The two halves of a microscope's binocular head swing round a hollow brass post. This part closes the top of the post and holds down the wave washer that gives the hinge its friction.

Datum: the end face of the post.
- Post: 27.95 mm outside, with an internal thread M22 x 0.75, 8 mm deep.
- The upper half ends 1 mm below the datum. On it lies a wave washer, 28.5 x 33.5 mm, 2.5 mm high when free, 60 N/mm. It must be held at a height of 1 mm, the same in every microscope, without adjustment.
- A cap turns with one half over this part. Its recess is 34.2 mm wide, and its roof is 4.5 mm above the datum. The two must not touch.
- Swinging the halves drags on this part through the washer, and it must not work loose.
- It is fitted from above with a hand tool.
- 2,000 are needed yearly.

The washer is squeezed from 2.5 to 1 mm, so it pushes with 1.5 x 60 = 90 N. To get that force every time, the nut must stop on metal and not on the washer. Its head therefore seats on the post's end face, and the 1 mm step down to the upper half sets the washer's height.

The head is 33.5 mm across, just enough to cover the washer, with 0.35 mm left all round inside the cap. It is 4 mm thick, which leaves 0.5 mm under the cap's roof.

Below it is an M22 x 0.75 plug with 4.2 mm of thread. A 1.3 mm relief under the head lets it screw right down.

Swinging the head drags with about 90 N x 0.15 x 15.5 mm = 0.2 N m, so the nut is tightened hard and secured with thread-locker. A hexagon would cost height, so two 2.5 mm holes, 16 mm apart, take a pin spanner. It is turned from free-cutting brass.

CAD program (FreeCAD, mm):

```python
"""Hinge nut."""

import FreeCAD as App
import Part
from FreeCAD import Vector

HINGE_THREAD = 22
HINGE_NUT_D = 33.5

lead_in = Part.makeCone(21 / 2, HINGE_THREAD / 2, 0.5, Vector(0, 0, -6))
thread = Part.makeCylinder(HINGE_THREAD / 2, 4.2, Vector(0, 0, -5.5))
neck = Part.makeCylinder(20.9 / 2, 1.3, Vector(0, 0, -1.3))
head = Part.makeCylinder(HINGE_NUT_D / 2, 4)
nut = head.multiFuse([neck, thread, lead_in]).removeSplitter()

# for a pin spanner
for x in (8, -8):
    nut = nut.cut(Part.makeCylinder(2.5 / 2, 3, Vector(x, 0, 1)))

result = nut
Part.show(result)
```
